- Job: the last length of a robot's floor track. It carries the rails and houses the belt's idler.
- Datum: butt face y = 0, middle x = 0, underside z = 0.
- At y = 0: the main track length, 220 wide and 100 high, located by 8 mm pins at x ±97, z 9.
- At y = 795: end plate, four M6 at x ±101, z 10 and 90.
- Rails: 20 wide at x ±86, undersides at z 100, held by M5 screws into 12 × 5 bars below them. The rail at −86 is the straight reference.
- Idler fork: 72 wide, 80 high, underside at z 4. It slides along y and must stay square.
- Idler pulley: 100 across, 37 wide, axis at y 719, z 56.5. It rises through the top.
- Pulley hood: four M3 at x ±36, y 675 and 745, on a face at z 96.
- Side clamps hook in at z 26 and switches at z 74; the switches' leads run at z 50. The switches' slot nuts are 12 wide and 5 thick.
- Load: up to 475 N·m of tilt across the rails, when the arm's shoulder brake slips.
- 500 a year.

Almost everything here runs along y, so I extrude the section in 6063-T6 and saw it to 795. The die forms the side slots, the slots for the rail bars and a 166 mm wide chamber. Two ribs on its floor stand 72.4 apart and guide the 72 mm fork with 0.2 on each side. An extruded gap this wide strays by about 0.4 either way, so a fork of fixed width can jam or stand askew. I therefore ask the fork's designer to have its sides milled to 0.4 less than the narrowest gap measured in each batch of housings, which is 71.6 to 72.4. Its stock has to be 74 wide: 73 can come out at 72.6, which leaves only 0.1 a side to mill.

The tilt puts 475 / 0.172 = 2.8 kN on each rail line. An extruded face is not straight enough for rails, so the section has ridges 2 mm proud that are milled down to z = 100. At x = −76 the cut leaves a shoulder for the reference rail. The other seat has 0.3 of play on each side, so that rail can be lined up.

A window 41 wide and 120 long opens the top at the far end and leaves 2 mm beside the pulley. Pin holes, M6 and M3 threads are drilled afterwards, and the housing is painted.

The part in build123d (millimetres):

```python
"""Idler housing."""

from dataclasses import dataclass
from types import SimpleNamespace as Sizes
from build123d import *

PITCH = {2.5: 0.45, 3: 0.5, 4: 0.7, 5: 0.8, 6: 1, 8: 1.25, 10: 1.5}
BEAM = Sizes(width=220, height=100, length=2405, tail=795, window=120, start=-915, wall=4, chamber=166, valley=136, valley_z=96, side_slots=(26, 50, 74), screw_x=101, screw_z=(10, 90), lead_y=36, dowel=(97, 9))
SLOT = Sizes(mouth=6.5, lip=3.5, width=13, depth=6)
RAIL = Sizes(x=86, width=20, height=17.5, length=3080, start=-800, first=40, pitch=60, holes=51)  # ISO 12090 size 20
SEAT = Sizes(ridges=(73, 101), depth=2, shoulder=3, play=0.3)  # the rail at -x lies against a milled shoulder; the other has play on each side, to be lined up
IDLER_HOOD = Sizes(width=96, length=135, flange=3, wall=3, roof=2, gap=1, mouth=10, play=1.5, screws=(72, 70), screw_y=-85)
PULLEY = Sizes(teeth=30, d=93.7, width=37, z=56.5, gap=(7.6, 5), depth=2.4, bore=16, key=5, keyway=10.3)  # AT10
FORK = Sizes(width=72, cheek=14, web=14, reach=52, height=80, take_up=10, screw_x=29, jack_x=11, jack=40, guide=4, play=0.4)  # width: nominal, milled to suit each batch's gap
Y = Vector(0, 1, 0)
Z = Vector(0, 0, 1)


@dataclass
class Drilling:
    """A hole from its mouth along a direction; depth is that of the full diameter."""

    at: Vector
    along: Vector
    d: float
    depth: float
    blind: bool = False
    tap: float = 0
    tap_depth: float = 0
    pitch: float = 0
    counterbore: tuple = (0, 0)
    countersink: float = 0
    reamed: bool = False


def grid(xs, ys, zs, along):
    return [(Vector(x, y, z), along) for x in xs for y in ys for z in zs]


def pair(span, middle=0):
    return middle - span / 2, middle + span / 2


def plain(spots, d, depth, **more):
    return [Drilling(at, along, d, depth, **more) for at, along in spots]


def tapped(spots, screw, depth, through=False, pitch=0):
    pitch = pitch or PITCH[screw]
    return plain(spots, round(screw - pitch + 0.01, 1), depth if through else depth + 3 * pitch, blind=not through, tap=screw, tap_depth=depth, pitch=pitch)


def outline(corners, plane=Plane.XY):
    """A sketch through corners (u, v), or (u, v, radius) where they are rounded."""
    with BuildSketch(plane) as sketch:
        area = sum(a[0] * b[1] - a[1] * b[0] for a, b in zip(corners, [*corners[1:], corners[0]]))
        Polygon(*[c[:2] for c in (corners if area > 0 else corners[::-1])], align=None)
        for u, v, radius in [c for c in corners if len(c) > 2 and c[2]]:
            fillet(sketch.vertices().sort_by_distance((u, v, 0))[0], radius)
    return sketch.sketch


def oblong(u0, u1, v0, v1, radius=0):
    return [(u0, v0, radius), (u1, v0, radius), (u1, v1, radius), (u0, v1, radius)]


def both_sides(half):
    return [*half, *[(-c[0], *c[1:]) for c in reversed(half)]]


def drill(*patterns):
    """Cuts holes with their counterbores, countersinks, threads and drill points."""
    cutters = []
    for h in [h for holes in patterns for h in holes]:
        r, (wide, sunk) = h.d / 2, h.counterbore
        end = h.depth if h.blind else h.depth + 0.6
        if h.tap:
            side = [(h.tap / 2, 0), (h.tap / 2, h.tap_depth), (r, h.tap_depth), (r, end)] if h.blind else [(h.tap / 2, 0), (h.tap / 2, end)]
        elif h.countersink:
            side = [(h.countersink / 2, 0), (r, h.countersink / 2 - r), (r, end)]
        else:
            side = [(wide / 2, 0), (wide / 2, sunk), (r, sunk), (r, end)] if wide else [(r, 0), (r, end)]
        section = Face(Wire.make_polygon([(u, 0, v) for u, v in [(0, 0), *side, (0, end + 0.6 * r * h.blind)]]))
        cutters.append(Plane(h.at, z_dir=h.along) * Solid.revolve(section, 360, Axis.Z))
    add(cutters, mode=Mode.SUBTRACT)


ACROSS = Plane.XZ  # sections across the track: u = x, v = z; extruded by a negative amount they run toward +y
HALF = BEAM.width / 2


def tee_slot(x, z, inward, onward):
    """The corners of a T-slot in a face of the beam."""
    steps = [(SLOT.mouth / 2, 0), (SLOT.mouth / 2, SLOT.lip), (SLOT.width / 2, SLOT.lip), (SLOT.width / 2, SLOT.lip + SLOT.depth)]
    return [(x + onward[0] * u + inward[0] * v, z + onward[1] * u + inward[1] * v) for u, v in [*[(-u, v) for u, v in steps], *steps[::-1]]]


RIDGE_TOP, FORK_WAY = BEAM.height + SEAT.depth, (FORK.width + FORK.play) / 2
BEAM_SECTION = both_sides([(HALF, 0, 2), *[c for z in BEAM.side_slots for c in tee_slot(HALF, z, (-1, 0), (0, 1))], (HALF, BEAM.height, 2),
                           (SEAT.ridges[1] + SEAT.depth, BEAM.height), (SEAT.ridges[1], RIDGE_TOP), (RAIL.x + SLOT.mouth / 2, RIDGE_TOP), *tee_slot(RAIL.x, BEAM.height, (0, -1), (-1, 0))[1:-1],
                           (RAIL.x - SLOT.mouth / 2, RIDGE_TOP), (SEAT.ridges[0], RIDGE_TOP), (BEAM.valley / 2, BEAM.valley_z)])
FORK_GUIDE = [(FORK_WAY, BEAM.wall), (FORK_WAY, BEAM.wall + FORK.guide, 1), (FORK_WAY + FORK.guide, BEAM.wall + FORK.guide, 1), (FORK_WAY + FORK.guide, BEAM.wall, 1)]  # keeps the idler square
BEAM_VOIDS = [both_sides([*FORK_GUIDE, (BEAM.chamber / 2, BEAM.wall, 3), (BEAM.chamber / 2, 87.5, 2), (BEAM.valley / 2 + 6, 87.5), (BEAM.valley / 2, BEAM.valley_z - BEAM.wall)]),
              *[oblong(*pair(10, side * 92), 18, 82, 2) for side in (-1, 1)]]


def end_screw_holes(y, along):
    return tapped(grid(pair(2 * BEAM.screw_x), [y], BEAM.screw_z, along), 6, 16)


def butt_dowel_holes(y, along):
    return plain(grid(pair(2 * BEAM.dowel[0]), [y], [BEAM.dowel[1]], along), 8, 9, blind=True, reamed=True)


def idler_hood_spots(end, z):
    return grid(pair(IDLER_HOOD.screws[0]), pair(IDLER_HOOD.screws[1], end + IDLER_HOOD.screw_y), [z], -Z)


def rail_seats(length):
    half = RAIL.width / 2
    return [oblong(*edges, -12, length + 12, 9) for edges in ((-RAIL.x - half - 2 * SEAT.play, half - RAIL.x), pair(RAIL.width + 2 * SEAT.play, RAIL.x))]


WINDOW_WIDTH = PULLEY.width + 4
IDLER_WINDOW = oblong(*pair(WINDOW_WIDTH), BEAM.tail - BEAM.window, BEAM.tail + 12, 7)
TAIL_HOLES = Sizes(dowels=butt_dowel_holes(0, Y), plate=end_screw_holes(BEAM.tail, -Y), hood=tapped(idler_hood_spots(BEAM.tail, BEAM.valley_z), 3, BEAM.wall, through=True))


def profile(section, voids, length):
    """An extruded section from y = 0 on."""
    with BuildSketch(ACROSS) as sketch:
        add(outline(section))
        for void in voids:
            add(outline(void), mode=Mode.SUBTRACT)
    extrude(sketch.sketch, length, dir=Y)


with BuildPart() as housing:
    profile(BEAM_SECTION, BEAM_VOIDS, BEAM.tail)
    extrude(outline(IDLER_WINDOW, Plane.XY.offset(BEAM.height)), -10, mode=Mode.SUBTRACT)
    for seat in rail_seats(BEAM.tail):
        extrude(outline(seat, Plane.XY.offset(BEAM.height)), SEAT.depth, mode=Mode.SUBTRACT)
    drill(*vars(TAIL_HOLES).values())

result = housing.part
```
